A drone's folding arm is a hollow beam in two halves, with a motor inside. This is the upper half. Datum: hinge axis and the arm's middle plane; mm.

- Lower half: 10.2 wide, tip at 57.9. At the root it rises 1.6 above the plane, out to 5.8. Air leaves through its underside, from 13.5 to 15.5 and from 20.3 to 34.1.
- Hinge: 4 mm journal through the top, on a 5.4 post that ends at height 3.2. An O-ring sits on the root at height 5.
- Motor: 8 x 20, lying from 18.3 to 38.3. It loses over 1 W and needs the rotor's downwash.
- Rotor axis at 45.9: bush 4 x 2, underside at height 2.95; lift 0.5 N. The propeller begins at 6.4.
- Bevel gears: a 7.5 wheel round the rotor axis, up to height 2.75, and a pinion on the motor's shaft, whose 3.4 hub starts at 38.7.
- Screws: 1.4, from below, at 10 and 53, clamping at -2.6.
- Bumper: enters the tip 7.7 deep through a mouth 5.4 x 5, and hooks in at 51.5, behind the outer screw.
- Two 0.8 leads leave at the root, with plugs fitted.
- The same part serves all four corners: 200,000 a year.

Serving four corners means symmetry about the arm's length, and at 200,000 a year one ABS mould without slides pays best.

The walls are 1.1 mm, thinned to 0.9 beside the motor so that air can pass the can. Six slots, 1 x 4.8 mm, let the downwash in above it. The ribs that hold the motor down are only 4.4 mm wide, so that they don't dam this flow.

The bush is pressed in from below, under a lip about 1 mm thick. Lift pushes it against the lip, not out of its seat. A 6.2 mm collar leaves 1.1 mm of wall round it and ends at height 6, under the propeller.

The outer screw boss is square, 3.1 mm, which gives the bumper's hooks a flat back edge. The inner one is round.

The leads' exit is a slot open at the seam. The shell therefore comes down over leads that already have their plug, and a motor can be changed without soldering.

The model, in FreeCAD:

```python
"""Upper arm. The guard is the bumper. The hinge post's key and the detent spring, which holds the arm open or folded, work only in the lower half."""

import FreeCAD as App
import Part
from FreeCAD import Vector
from math import radians, sqrt, tan

SPAN = 141
WALL = 1.2
RIB = 1
SKIN_DRAFT, DRAFT = 1, 0.6
SMALL_PILOT = 1.1
SMALL_BOSS = 3.1
HINGE_X = 12.6
JOURNAL_D = 4
PLAY = 0.2
KEY_R = 4.4
ARM_W = 10.2
ARM_H = 10
ARM_WALL = 1.1
ROOT_WALL = 1.5
ARM_TOP_R, ARM_TIP_R = 1.6, 1.1
TIP, ROTOR = SPAN / 2 - HINGE_X, 45.9
SLOT_FIRST, SLOT_PITCH, SLOTS, SLOT_W, SLOT_L = 21.2, 3.1, 6, 1, 4.8
SOCKET_W, SOCKET_H, SOCKET_R, COLLAR_D, COLLAR_TOP = 5.4, 5, 0.7, 6.2, 6
ARM_SCREWS, ARM_SEAT, SOCKET_DEPTH = [(10, 0), (53, 0)], -3.6, 7.7
SOCKET_ROOM, SOCKET_FLARE = 6, (0.3, 1)  # the socket's width inside, and the depths between which it widens
ROOT_END, ROOT_STEP = KEY_R + 1.4, 1.6  # the seam steps up at the root
MOTOR_WALL = 0.9
AIR_RIB = 4.4
MOTOR_D = 8
MOTOR_L = 20
MOTOR_FACE = ROTOR - 7.6
MOTOR_PAD_ROOM = 1.2
BUSH_BORE = 1.5
BUSH_D = 4
BUSH_L = 2
BUSH_ZS = (-3.9, 2.95)
GRIP = 0.03
FAR = 100  # a cut that runs right out of the piece


def lean(height, angle=DRAFT):
    return height * tan(radians(angle))


def rounded_rectangle(x, w, h, r):
    """A wire across the arm at x, w wide and h high."""
    u, v, k = w / 2, h / 2, r * (1 - sqrt(0.5))

    def p(y, z):
        return Vector(x, y, z)

    edges = [
        Part.LineSegment(p(r - u, -v), p(u - r, -v)),
        Part.Arc(p(u - r, -v), p(u - k, k - v), p(u, r - v)),
        Part.LineSegment(p(u, r - v), p(u, v - r)),
        Part.Arc(p(u, v - r), p(u - k, v - k), p(u - r, v)),
        Part.LineSegment(p(u - r, v), p(r - u, v)),
        Part.Arc(p(r - u, v), p(k - u, v - k), p(-u, v - r)),
        Part.LineSegment(p(-u, v - r), p(-u, r - v)),
        Part.Arc(p(-u, r - v), p(k - u, k - v), p(r - u, -v)),
    ]
    return Part.Wire([e.toShape() for e in edges])


def pad(x0, x1, y0, y1, z0, z1, r=0, draft=DRAFT):
    """A rib, pad or pocket that narrows from z0 to z1."""
    y0, y1 = min(y0, y1), max(y0, y1)
    inset = lean(abs(z1 - z0), draft)
    if r:
        # the loft runs along x, and is then stood up along z
        ends = [rounded_rectangle(z, y1 - y0 - 2 * i, x1 - x0 - 2 * i, r - i) for z, i in ((z0, 0), (z1, inset))]
        block = Part.makeLoft(ends, True, True).rotated(Vector(0, 0, 0), Vector(0, 1, 0), -90)
        return block.translated(Vector((x0 + x1) / 2, (y0 + y1) / 2, 0))
    low, high = (0, inset) if z1 > z0 else (inset, 0)
    # the wedge narrows along y, and is then stood up along z
    wedge = Part.makeWedge(
        x0 + low, min(z0, z1), -y1 + low, -y1 + high, x0 + high,
        x1 - low, max(z0, z1), -y0 - low, -y0 - high, x1 - high,
    )
    return wedge.rotated(Vector(0, 0, 0), Vector(1, 0, 0), 90)


def boss(point, d, z0, z1, draft=DRAFT):
    """A round boss or hole that narrows from z0 to z1."""
    height = abs(z1 - z0)
    base, way = Vector(point[0], point[1], z0), Vector(0, 0, 1 if z1 > z0 else -1)
    if not draft:
        return Part.makeCylinder(d / 2, height, base, way)
    return Part.makeCone(d / 2, d / 2 - lean(height, draft), height, base, way)


def hole(point, d, z0, z1, lead=0.25):
    """A hole from z0 to z1, with a lead-in at z0."""
    lead_in = boss(point, d + 2 * lead, z0, z0 + (1.2 if z1 > z0 else -1.2) * lead, 45)
    return boss(point, d, z0, z1, 0).fuse(lead_in)


def arm_skin(inset=0):
    """The upper half of an arm."""
    half, height = ARM_W / 2 - inset, ARM_H / 2 - inset
    top_half = half - lean(height, SKIN_DRAFT)
    root = Part.makeCone(half, top_half, height, Vector(0, 0, 0), Vector(0, 0, 1), 180)
    root = root.rotated(Vector(0, 0, 0), Vector(0, 0, 1), 90)
    profile = Part.makePolygon([
        Vector(0, -half, 0),
        Vector(0, half, 0),
        Vector(0, top_half, height),
        Vector(0, -top_half, height),
        Vector(0, -half, 0),
    ])
    skin = Part.Face(profile).extrude(Vector(FAR, 0, 0)).fuse(root).removeSplitter()
    rim = [e for e in skin.Edges if e.CenterOfMass.z > height - 0.01 and e.CenterOfMass.x < FAR - 1]
    skin = skin.makeFillet(ARM_TOP_R - inset, rim)
    skin = skin.common(pad(-FAR, TIP - inset, -FAR, FAR, 0, ARM_H, draft=SKIN_DRAFT))
    if not inset:
        tip = max(skin.Faces, key=lambda f: f.CenterOfMass.x)
        skin = skin.makeFillet(ARM_TIP_R, [e for e in tip.Edges if abs(e.CenterOfMass.z) > 0.1])
    return skin


def guard_socket():
    """It widens behind its mouth, so that the guard's prongs can spring aside as their barbs pass the screw boss"""
    mouth, room = (rounded_rectangle(TIP - depth, w, SOCKET_H, SOCKET_R) for depth, w in zip(SOCKET_FLARE, (SOCKET_W, SOCKET_ROOM)))
    flare = Part.makeLoft([mouth, room], True, True)
    outside = Part.Face(mouth).extrude(Vector(FAR / 4, 0, 0))
    inside = Part.Face(room).extrude(Vector(-2 * ARM_WALL, 0, 0))
    return outside.multiFuse([flare, inside]).removeSplitter()


def lead_way():
    """The way out of the upper shell for the motor's leads. It is open at the seam, so that the shell comes down over leads that have their plug on"""
    return pad(-ARM_W / 2 - 1, -2.9, -1.1, 1.1, ARM_H / 2 + 1, ROOT_STEP, draft=3)


def root_step(gap=0):
    """The share of the upper half that goes to the lower shell, as a roof over the key's room"""
    return pad(-FAR / 4, ROOT_END - lean(ARM_H / 2) + gap, -ARM_W, ARM_W, 0, ROOT_STEP, draft=3)


def motor_hollow(x0, x1):
    """The room around the can, a little wider than it is high."""
    r = ARM_H / 2 - MOTOR_WALL
    c = ARM_W / 2 - MOTOR_WALL - r
    edges = [
        Part.LineSegment(Vector(x0, -c, -r), Vector(x0, c, -r)),
        Part.Arc(Vector(x0, c, -r), Vector(x0, c + r, 0), Vector(x0, c, r)),
        Part.LineSegment(Vector(x0, c, r), Vector(x0, -c, r)),
        Part.Arc(Vector(x0, -c, r), Vector(x0, -c - r, 0), Vector(x0, -c, -r)),
    ]
    return Part.Face(Part.Wire([e.toShape() for e in edges])).extrude(Vector(x1 - x0, 0, 0))


def arm_half():
    """The upper shell's wall, root, motor cradles and guard socket."""
    deep, half, tail = ARM_H / 2 - ARM_WALL / 2, ARM_W / 2, MOTOR_FACE - MOTOR_L - MOTOR_PAD_ROOM
    # the rib behind the motor and its two cradles; they are narrow, so that the air passes along the can
    y, z = AIR_RIB / 2, AIR_RIB / 2
    pads = []
    for x in (tail - WALL / 2, MOTOR_FACE - MOTOR_L + 1, SLOT_FIRST + SLOT_PITCH * (SLOTS - 1.5)):
        pads.append(pad(x - WALL / 2, x + WALL / 2, -y, y, deep, z))
    pads.append(pad(MOTOR_FACE, MOTOR_FACE + WALL, -half, half, deep, 0))
    for sy in (1, -1):  # rails that guide the guard's prongs for their whole length
        pads.append(pad(TIP - SOCKET_DEPTH, TIP, sy * (SMALL_BOSS / 2 - 0.05), sy * (SOCKET_W / 2 + 0.1), deep, SOCKET_H / 2))
    root = pad(-half - 1, 2.4, -half - 1, half + 1, deep, 0)
    root = root.cut(boss((0, 0), ARM_W - 2 * ROOT_WALL, 0, deep))
    root = root.cut(pad(0, 3, ROOT_WALL - half + 0.1, half - ROOT_WALL - 0.1, 0, deep))
    ribs = root.multiFuse(pads).common(arm_skin(ARM_WALL / 2))
    along = Vector(1, 0, 0)
    ribs = ribs.cut(Part.makeCylinder((MOTOR_D + GRIP) / 2, MOTOR_L, Vector(MOTOR_FACE - MOTOR_L, 0, 0), along))
    ribs = ribs.cut(Part.makeCylinder(2, MOTOR_L + 5, Vector(MOTOR_FACE - MOTOR_L - 3, 0, 0), along))

    shell = arm_skin().cut(arm_skin(ARM_WALL))
    shell = shell.cut(motor_hollow(tail, MOTOR_FACE))  # the walls are hollowed where the can comes near them
    shell = shell.fuse(ribs).removeSplitter()
    return shell.cut(guard_socket()).cut(lead_way())


def make_upper_arm():
    top = ARM_H / 2
    arm = arm_half().cut(root_step(0.05))
    arm = arm.cut(boss((0, 0), JOURNAL_D + PLAY, top, 0, 0))
    for k in range(SLOTS):
        x = SLOT_FIRST + k * SLOT_PITCH
        arm = arm.cut(pad(x - SLOT_W / 2, x + SLOT_W / 2, -SLOT_L / 2, SLOT_L / 2, top, top - ARM_WALL - 0.2, 0.3))
    # collar with the upper bush's seat
    rotor = (ROTOR, 0)
    arm = arm.fuse(boss(rotor, COLLAR_D, top - 0.5, COLLAR_TOP, 4))
    arm = arm.fuse(boss(rotor, COLLAR_D, top - 0.5, BUSH_ZS[1] + 0.1))
    arm = arm.cut(hole(rotor, BUSH_D - GRIP, BUSH_ZS[1] + 0.1, BUSH_ZS[1] + BUSH_L, 0.15))
    arm = arm.cut(boss(rotor, BUSH_BORE + 0.4, COLLAR_TOP, BUSH_ZS[1] + BUSH_L, 0))
    # screw bosses; the guard's barbs hook behind the square one
    x, half = ARM_SCREWS[1][0], SMALL_BOSS / 2
    arm = arm.fuse(boss(ARM_SCREWS[0], SMALL_BOSS, top - 0.5, ARM_SEAT + RIB))
    arm = arm.fuse(pad(x - half, x + half, -half, half, top - 0.5, ARM_SEAT + RIB))
    for screw in ARM_SCREWS:
        arm = arm.cut(hole(screw, SMALL_PILOT, ARM_SEAT + RIB, top - 1.2, 0.15))
    return arm.removeSplitter()


result = make_upper_arm()
Part.show(result)
```
